- Keeps hands off the upper part of a spinning 140 mm disc knife; the lower part must stay free to cut.
- Datum: knife axis, and the blade's flat face at its zero setting, forward positive. The blade shifts from −3 to +6.5 mm. Its centre screw is 20 mm across and stands 3.7 mm proud of the face.
- It fits over a U-shaped guard behind the blade, 150 mm wide outside, its top 84 mm above the axis.
- In each side of the guard, 11 mm behind the datum: a 4 mm pin 5 mm above the axis, and an M5 thread 60 mm above it.
- Removed nightly without tools, straight forward.
- Fat and washing-up water.
- 200 a year.

A light box, open behind and below, does this. I laser-cut it from 1.21 mm 304 and bend the top and both sides back from the front panel. The laser leaves edges too sharp for wet hands every night, so I have the blank tumbled before bending, until its edges are broken by about 0.2 mm.

The front panel's outer face stands 8.7 mm ahead of the datum, which leaves 1 mm to the blade at its thickest setting. There the centre screw reaches 10.2 mm and would hit the panel. A slot 24 mm wide, open at the bottom, lets it through with 2 mm on each side.

The front ends 10 mm below the axis and leaves the lower 60 mm of the disc free. The sides run on to 34 mm below.

The inside is 150.6 mm wide, which leaves 0.3 mm to the guard on each side. The guard's own 150 mm would leave no play: with each of the two bent parts up to 0.3 mm out, the cover could jam. The screws draw the sides in. Slots 4.4 mm wide, open to the rear, slide over the two pins and carry the cover while a hand turns the screws. Two 5.5 mm holes take those screws into the M5 threads.

The model, in CadQuery:

```python
"""Blade cover. The origin is on the knife axis at the datum face; +Y is forward, +Z up.
The edges are drawn square; the blank is tumbled before bending, which breaks them by about 0.2."""

import cadquery as cq

G18 = 1.21
G18_BEND = 1.5  # inside radius
CLEAR = {3: 3.4, 4: 4.5, 5: 5.5, 6: 6.6, 8: 9, 10: 11}
GUARD_S, GUARD_HALF, GUARD_H = -25, 75, (-36, 84)
COVER_PLAY = 0.3  # off the guard, on each side
COVER_S, COVER_HALF = 8.7, GUARD_HALF + COVER_PLAY + G18
COVER_SCREW = (-11, 60)  # (y, z), on both sides
COVER_PIN = (-11, 5)

x, s, top, low = COVER_HALF, COVER_S, GUARD_H[1] + 2, -10
back = G18_BEND + G18  # from a bend's outer corner to where the flat sheet starts
rear = GUARD_S - 5

# Front panel, bent backward into the top panel
cover = (
    cq.Workplane("YZ")
    .moveTo(s, low)
    .lineTo(s, top - back)
    .tangentArcPoint((s - back, top), relative=False)
    .lineTo(rear, top)
    .lineTo(rear, top - G18)
    .lineTo(s - back, top - G18)
    .tangentArcPoint((s - G18, top - back), relative=False)
    .lineTo(s - G18, low)
    .close()
    .extrude(x - back, both=True)
)

# The top panel reaches out to the seams with the sides
top_panel = cq.Workplane("XY").box(
    2 * (x - 1.5), s - back - rear, G18, centered=(True, False, False)
).translate((0, rear, top - G18))

# Bends from the front panel into the sides, ending below the top bend
side_bends = (
    cq.Workplane("XY", origin=(0, 0, low))
    .moveTo(-x, 0)
    .lineTo(-x, s - back)
    .tangentArcPoint((-x + back, s), relative=False)
    .lineTo(x - back, s)
    .tangentArcPoint((x, s - back), relative=False)
    .lineTo(x, 0)
    .lineTo(x - G18, 0)
    .lineTo(x - G18, s - back)
    .tangentArcPoint((x - back, s - G18), relative=False)
    .lineTo(-x + back, s - G18)
    .tangentArcPoint((-x + G18, s - back), relative=False)
    .lineTo(-x + G18, 0)
    .close()
    .extrude(top - back - low)
)

# Side panels; the slanted lower edge runs toward the front panel's lower corner
slant_end = -34 + (low + 34) * (s - back + 3) / (s + 3)
side = (
    cq.Workplane("YZ", origin=(x - G18, 0, 0))
    .polyline([
        (s - back, slant_end),
        (s - back, top - 1),
        (rear, top - 1),
        (GUARD_S + 2, -34),
        (-3, -34),
    ])
    .close()
    .extrude(G18)
)
side = side.edges("|X").edges("<Y").fillet(6)
side = side.edges("|X").edges("<Z").edges("<Y").fillet(4)
side = side.edges("|X").edges("<Z").edges(">Y").fillet(6)

cover = cover.union(top_panel).union(side_bends).union(side).union(side.mirror("YZ"))

# Round-topped notch in the front panel
notch = cq.Workplane("XZ", origin=(0, s, -9)).slot2D(42, 24, 90).extrude(G18)

# Screw holes through both sides
screws = cq.Workplane("YZ").center(*COVER_SCREW).circle(CLEAR[5] / 2).extrude(x, both=True)

# Pin slots, open at the rear edge
slot_start, slot_end = GUARD_S - 12, COVER_PIN[0] + 2.2
pins = (
    cq.Workplane("YZ")
    .center((slot_start + slot_end) / 2, COVER_PIN[1])
    .slot2D(slot_end - slot_start, 4.4)
    .extrude(x, both=True)
)

result = cover.cut(notch).cut(screws).cut(pins)
```
